All cables of a hired robot arm enter through the back of its base. This part closes the opening there and carries the sockets, which fitters plug and unplug at every move.

Datum: centre of the opening, on the casting's machined face.

- Opening 250 wide, 98 high. Eight M6 threads at x ±45 and ±136, y ±57.
- Flat face round it: 310 wide, 68 up and 80 down.
- Power socket: housing 140 × 43, cut-out 112 × 35, four M4 screws on 130 × 32.
- Signal socket: housing 93 × 43, cut-out 68 × 35, four M4 screws on 83 × 32.
- Battery cover 150 × 46, four M4 screws on 138 × 28. It comes off alone, with a board of 120 × 36 on its back.
- One M4 earth screw on the inner side.
- Dust and knocks; 300 a year.

Everything here is flat and cut through, so the part is a laser-cut sheet. Steel S235, 4 mm thick, gives each M4 screw one diameter of thread, so no loose nuts are needed behind the plate. It also stands the push and pull of heavy plugs.

- The sheet is 294 × 130 with 6 mm corners, inside the flat face.
- Both sockets sit side by side in the upper half, at (−54, 22) and (76, 22), with 13.5 between their housings.
- The battery hatch lies below them, at (0, −27). At 124 × 39 it lets the board pass with 2 mm at each end. A web of 12 remains between hatch and cut-outs, and the cover clears the housings by 4.5.
- All M4 holes lie within the casting's opening, so screws can run through.
- The small holes are drilled and tapped in a jig. Tumbling then takes off the edges that hands meet.

CAD program (CadQuery, mm):

```python
"""Connector plate."""

import cadquery as cq

M6_CLEAR = 6.6  # ISO 4762 cap screws and their holes
PLATE_SIZE, PLATE_T = (294, 130), 4
PLATE_SPOTS = [(x, y) for x in (-136, -45, 45, 136) for y in (-57, 57)]
INLETS = [  # cutout, screws, at
    (112, 130, (-54, 22)),  # housing 24B
    (68, 83, (76, 22)),  # housing 10B
]
INLET_CUTOUT = 35
INLET_SCREWS = 32
HATCH_AT = (0, -27)
HATCH = (124, 39)
COVER_SPOTS = [(x, y) for x in (-69, 69) for y in (-14, 14)]


def inlet_spots(screws, at=(0, 0)):
    return [(at[0] + i * screws / 2, at[1] + j * INLET_SCREWS / 2) for i in (-1, 1) for j in (-1, 1)]


INLET_HOLES = [spot for _, screws, at in INLETS for spot in inlet_spots(screws, at)]
COVER_HOLES = [(HATCH_AT[0] + x, HATCH_AT[1] + y) for x, y in COVER_SPOTS]
EARTH_AT = (-100, -32)
PLATE_WINDOWS = [(*at, cutout, INLET_CUTOUT) for cutout, _, at in INLETS] + [(*HATCH_AT, *HATCH)]

plate = cq.Workplane("XY").rect(*PLATE_SIZE).extrude(PLATE_T).edges("|Z").fillet(6)
for x, y, length, width in PLATE_WINDOWS:
    window = cq.Workplane("XY").center(x, y).rect(length, width).extrude(PLATE_T).edges("|Z").fillet(3)
    plate = plate.cut(window)
for spots, d in ((PLATE_SPOTS, M6_CLEAR), (INLET_HOLES + COVER_HOLES + [EARTH_AT], 4)):
    plate = plate.cut(cq.Workplane("XY").pushPoints(spots).circle(d / 2).extrude(PLATE_T))

result = plate
```
